The front of a survey rover needs a base that carries its bumper and its obstacle lidar ahead of the chassis. It bolts onto two 40 mm square rails, 270 mm between centres, with two M10 bolts in each. Taking the rear bolts as datum, the front bolts are 31 mm ahead, the rails end at 69 mm, a welded lidar stand 220 mm square is centred at 219 mm, and a welded 50 mm bumper tube crosses with its axis at 399 mm. The lidar and its stand weigh about 7 kg. Against an obstacle the drive pushes the bumper back with 2.25 kN. Ten a year, in mud and spray.

Everything sits on top of the rails, so a flat sheet reaches all of it; the trouble is that a flat sheet nods. I fold 4 mm S235 into a shallow channel, 324 mm wide with 34 mm lips standing up. At the channel's weakest section the lips raise the second moment of area from about 770 to 68,000 mm⁴, and the 2.25 kN push, 22 mm above the centroid, gives only about 22 MPa there.

That section lies beside a 180 mm square window under the lidar's stand, which bridges it; the window saves 1 kg. The lips stop at the back of the bumper tube, with small reliefs at their ends, so that the tube lies flat on the sheet. Between the lips and the tube's weld the flat sheet, 300 mm wide between the reliefs, is bent hardest: 2250 N x 27 mm on a section modulus of 800 mm³ gives 76 MPa, or 78 MPa with the thrust, a third of the yield strength. The sheet runs 15 mm past the tube's axis and leaves room for the weld.

CAD program (FreeCAD, mm):

```python
"""Nose pan. z = 0 is its underside, on the rails; y = 0 is its back edge, 13 mm behind the rear bolts, and -y is ahead.
PAN_BACK and the constants that end in _Y count from the rover's middle."""

import FreeCAD as App
import Part
from FreeCAD import Vector

CLEAR = {3: 3.4, 4: 4.5, 5: 5.5, 6: 6.6, 8: 9, 10: 11, 12: 12.5}
RAIL_X = 135
NOSE_BOLT_Y = (-801, -832)
PAN_W, PAN_T, PAN_LIP, PAN_BACK = 324, 4, 34, -788
PAN_WINDOW = 180
BUMPER_D = 50
BUMPER_Y = -1200
PLINTH_Y = -1020
SIDES = (1, -1)


def block(size, at=(0, 0, 0)):
    """Box centred on at in x and y, with its underside at at."""
    w, d, h = size
    x, y, z = at
    return Part.makeBox(w, d, h, Vector(x - w / 2, y - d / 2, z))


def trough(w, h, r, length, z=0):
    """Block ahead of y = 0 with its two long bottom edges rounded."""
    s = block((w, length, h), (0, -length / 2, z))
    edges = [e for e in s.Edges
             if abs(e.CenterOfMass.z - z) < 0.01 and abs(abs(e.CenterOfMass.x) - w / 2) < 0.01]
    return s.makeFillet(r, edges)


def channel(w, h, t, length):
    """Sheet of thickness t, each corner bent at an inner radius of t."""
    return trough(w, h, 2 * t, length).cut(trough(w - 2 * t, h, t, length, t))


def rounded(w, h, r, t, at=(0, 0)):
    s = block((w, h, t), (*at, 0))
    return s.makeFillet(r, [e for e in s.Edges if abs(e.CenterOfMass.z - t / 2) < 0.01])


length = PAN_BACK - BUMPER_Y
lips = length - BUMPER_D / 2

pan = block((PAN_W - 4 * PAN_T, length + 15, PAN_T), (0, -(length + 15) / 2, 0))
for s in SIDES:
    pan = pan.cut(block((2 * PAN_T, 2 * PAN_T, PAN_T), (s * (PAN_W / 2 - 2 * PAN_T), -lips - PAN_T, 0)))
pan = pan.fuse(channel(PAN_W, PAN_LIP, PAN_T, lips)).removeSplitter()
pan = pan.cut(rounded(PAN_WINDOW, PAN_WINDOW, 20, PAN_T, (0, PLINTH_Y - PAN_BACK)))
for s in SIDES:
    for y in NOSE_BOLT_Y:
        pan = pan.cut(Part.makeCylinder(CLEAR[10] / 2, PAN_T, Vector(s * RAIL_X, y - PAN_BACK, 0)))

result = pan
Part.show(result)
```
